- Four clips carry a cabinet shelf loaded with 100 kg. Its middle lies 20 mm forward of theirs, so each front clip bears about 267 N of goods and 21 N of the shelf itself. They must move to another height by hand.
- Datum: front face of the upright x = 0, towards the shelf positive; shelf's underside z = 0.
- Upright: 1.5 mm coated steel with slots 18 mm wide and 5.5 mm high, at 25 mm pitch. The lower edge of the clip's own slot is at z = -3.
- Shelf end: rests from x = 10 to 24. Beyond x = 24 its underside is open, and the clip must stop it from sliding endways there. Only at the rear clips do two ears, 12 mm apart, reach on to x = 29; they flank the clip's lip, and so keep the shelf from sliding forward or back.
- The shelf and clip are part of the path that drains static charge.
- Dry indoor gas.
- 6,000 a year.

At 6,000 a year a small stamping die pays, and it lets one strip of 1.5 mm HC260LA become hook, seat and stop. Nickel plating keeps the surface conductive.

Two cheeks, 17 mm over their outsides, pass the 18 mm slot. Each has a 3 mm neck that sits on the slot's edge and a barb that drops 1.8 mm behind the upright. Together they are 4.8 mm high, so they enter the 5.5 mm slot with 0.7 mm to spare. The cheeks turn in at the top to make the seat.

The load acts about 17 mm out. The slot below lies open behind most of the heel, which bears only just above that slot, about 18 mm below the hooks, so each hook pulls with about 135 N. With bending, the neck sees some 170 MPa. The softest DC01 yields at about 140 MPa, so a clip of it would be too weak by about a fifth. HC260LA yields at no less than 240 MPa, about 1.4 times what the neck sees, and I'd still proof-load the clip. This steel springs back more than DC01, so the die must bend it a little further.

The curved belly ends in a tail in the slot below. At 28 mm out it rises into a 9 mm lip, which stops the shelf. The lip is 10.4 mm wide, and so fits between the ears at the rear.

The model, in CadQuery:

```python
"""Shelf clip. Two hooked cheeks hang in one slot and carry the shelf on z = 0; the barbs pull, the heels push, and the belly's tail stands in the slot below."""

import math

import cadquery as cq

UPRIGHT_T = 1.5
BEND_R = 0.8
SLOT_PITCH = 25
CLIP_T, CLIP_W, CLIP_REACH, CLIP_BELLY, CLIP_LIP, CLIP_NECK, CLIP_BARB = 1.5, 17, 28, 19, 9, 3, 1.8  # strip of HC260LA; DC01 may yield at the neck

low, root, barb = -SLOT_PITCH - CLIP_NECK, CLIP_REACH - CLIP_BELLY, -CLIP_NECK - CLIP_BARB

# the cheeks turn in to make a seat
hollow = (
    cq.Workplane("XY")
    .box(2 * CLIP_REACH, CLIP_W - 2 * CLIP_T, -low - 2 * CLIP_T)
    .edges("|X")
    .fillet(BEND_R * CLIP_T)
    .translate((0, 0, low / 2))
)
gap = cq.Workplane("XY").box(2 * CLIP_REACH, 0.4, 4 * CLIP_T)
channel = (
    cq.Workplane("XY")
    .box(2 * CLIP_REACH, CLIP_W, -low)
    .edges("|X")
    .fillet((BEND_R + 1) * CLIP_T)
    .translate((0, 0, low / 2))
    .cut(hollow)
    .cut(gap)
)

# the cheeks' outline
front = CLIP_REACH - 2 * CLIP_T
bottom = low + 2.5 * CLIP_T
belly_z = low + CLIP_BELLY
diagonal = CLIP_BELLY * math.sqrt(0.5)
outline = (
    cq.Workplane("XZ")
    .moveTo(-5.5, 0)
    .lineTo(-5.5, barb)
    .lineTo(-UPRIGHT_T, barb)
    .lineTo(-UPRIGHT_T, -CLIP_NECK)
    .lineTo(0.5, -CLIP_NECK)
    .lineTo(0, low + 6)  # room for the coat
    .lineTo(0, low)
    .lineTo(root, low)
    .lineTo(root, bottom)
    .lineTo(root + math.sqrt(CLIP_BELLY**2 - (bottom - belly_z) ** 2), bottom)
    .threePointArc(
        (root + diagonal, belly_z - diagonal),
        (front, belly_z - math.sqrt(CLIP_BELLY**2 - (front - root) ** 2)),
    )
    .lineTo(front, 0)
    .close()
    .extrude(CLIP_W, both=True)
)

# tail, belly and lip
belly_r = CLIP_BELLY - 1.5 * CLIP_T
tail = (
    cq.Workplane("XZ")
    .moveTo(-4, low)
    .lineTo(CLIP_REACH - belly_r, low)
    .tangentArcPoint((CLIP_REACH, low + belly_r), relative=False)
    .lineTo(CLIP_REACH, CLIP_LIP)
    .lineTo(CLIP_REACH - CLIP_T, CLIP_LIP)
    .lineTo(CLIP_REACH - CLIP_T, low + belly_r)
    .tangentArcPoint((CLIP_REACH - belly_r, low + CLIP_T), relative=False)
    .lineTo(-4, low + CLIP_T)
    .close()
    .extrude(CLIP_W / 2 - 2.2 * CLIP_T, both=True)
)

result = channel.intersect(outline).union(tail)
```
